A hand-held marker of about 2.1 kg hangs from the user's hand by a strap over the back of it. The strap comes in two halves, and this pad joins them and spreads the load on the skin.

Each half is webbing, 22 mm wide and 1.5 thick, and ends 10 mm from the pad's middle. Under each end lies a hook and loop tape, 35 long, 20 wide and 1.5 thick, sewn to the pad from 6.5 to 41.5 mm off the middle. The user opens the tapes to set the length, so he must be able to get at them from the front. The pad's edges are bound with tape that covers 3.5 mm.

It sees sweat, oil and cold mornings. We need 800 a year.

Padded nylon, 3 mm thick, is soft on the hand and can be sewn to the tapes. It is cut flat and folded once round the strap.

The tapes reach 41.5 mm from the middle, and the binding needs another 3.5 mm, so the pad is 90 mm long. The pad is 48 mm deep over the fold, and its lower layer lies flat on the hand for 42 mm of that. With 21 N hanging on it that is about 5.6 kPa on the hand, against some 11 kPa under the same length of bare 22 mm webbing.

The fold lies at the rear and the front is open, so the upper layer lifts like a flap to reach the tapes. It is 3 mm shorter than the lower one. The fold has a 3 mm inner radius, as much as the cloth is thick, which leaves 6 mm between the layers for 3 mm of strap and tape. Rounded front corners, 12 mm in radius, let the binding run round without a crease.

CAD program (FreeCAD, mm):

```python
"""Strap pad. Folded round the strap's ends, whose tapes lie on z = 0."""

import FreeCAD as App
import Part
from FreeCAD import Vector

PAD_L = 90
PAD_T = 3
PAD_Y = (-27, 21)
PAD_R = 12

t, y = PAD_T, PAD_Y[1] - 2 * PAD_T  # y: the axis of the fold
x = -PAD_L / 2

# The section of the folded strip, t thick
lower_end = PAD_Y[0]
upper_end = PAD_Y[0] + 3
section = Part.Wire([
    Part.LineSegment(Vector(x, lower_end, -t), Vector(x, y, -t)).toShape(),
    Part.Arc(Vector(x, y, -t), Vector(x, y + 2 * t, t), Vector(x, y, 3 * t)).toShape(),
    Part.LineSegment(Vector(x, y, 3 * t), Vector(x, upper_end, 3 * t)).toShape(),
    Part.LineSegment(Vector(x, upper_end, 3 * t), Vector(x, upper_end, 2 * t)).toShape(),
    Part.LineSegment(Vector(x, upper_end, 2 * t), Vector(x, y, 2 * t)).toShape(),
    Part.Arc(Vector(x, y, 2 * t), Vector(x, y + t, t), Vector(x, y, 0)).toShape(),
    Part.LineSegment(Vector(x, y, 0), Vector(x, lower_end, 0)).toShape(),
    Part.LineSegment(Vector(x, lower_end, 0), Vector(x, lower_end, -t)).toShape(),
])
pad = Part.Face(section).extrude(Vector(PAD_L, 0, 0))

# Round the upright corner edges at the free ends
corners = [e for e in pad.Edges if e.BoundBox.ZLength > t / 2 and e.CenterOfMass.y < 0]
pad = pad.makeFillet(PAD_R, corners)

result = pad
Part.show(result)
```
